- Closes an antenna window in the steel end face of a driverless cart, and carries the antenna on its back.
- Datum: the window's centre.
- Window: 110 × 110, in flat 2.5 mm sheet. Four M5 nuts are fixed in the sheet at ±70, ±70.
- Antenna: self-adhesive puck, 70 across, for 2.4 and 5 GHz. It must send and receive through this part.
- Room on the face: a light strip begins 114 below the datum, and the sheet bends away 136 above it.
- People brush past, so nothing may catch clothing.
- Indoor use, with occasional knocks.
- One per cart, 40 a year.

Metal would screen the antenna, so the cover is plastic. ABS passes both bands, takes knocks and holds the puck's adhesive.

It is 170 square, which laps the window by 30 all round and leaves 13.8 from each screw's centre to the nearest edge, at the rounded corner. The 8 mm thickness lets the M5 countersunk heads lie flush with 5 of plastic still under them, so the heads don't pull through.

The outer edge is rounded to 3 and the corners to 18, so a sleeve slides off. The back stays flat for the antenna.

At 40 a year an injection mould wouldn't pay. I cut the square from sheet, round its edge and countersink the holes on a mill.

The model, in OpenSCAD:

```openscad
// Square cover. Plastic, because the antenna lies behind it

$fn = 96;
eps = 0.01;

CLEAR = 5.5;  // hole for an M5 screw

function both(size) = [-size, size];
function grid(xs, ys) = [for (x = xs, y = ys) [x, y]];

HATCH = 170;
HATCH_T = 8;
HATCH_HOLES = grid(both(70), both(70));

HATCH_EDGE = 3;
HATCH_CORNER = 18;

// A round post with its top edge filleted
module post(radius, height, edge) {
    rotate_extrude()
        polygon(concat(
            [[0, 0], [radius, 0]],
            [for (k = [0 : $fn / 4])
                let (a = 360 * k / $fn)
                [radius - edge + edge * cos(a), height - edge + edge * sin(a)]],
            [[0, height]]
        ));
}

module pad(length, width, radius, height, edge) {
    hull()
        for (spot = grid(both(length / 2 - radius), both(width / 2 - radius)))
            translate(spot) post(radius, height, edge);
}

// For screws to ISO 10642.
module countersink(size, depth) {
    head = 1.15 * size;
    hole = CLEAR / 2;
    rotate_extrude()
        polygon([
            [0, eps],
            [head + eps, eps],
            [hole, hole - head],
            [hole, -depth - eps],
            [0, -depth - eps]
        ]);
}

difference() {
    pad(HATCH, HATCH, HATCH_CORNER, HATCH_T, HATCH_EDGE);
    for (spot = HATCH_HOLES)
        translate([spot[0], spot[1], HATCH_T]) countersink(5, HATCH_T);
}
```
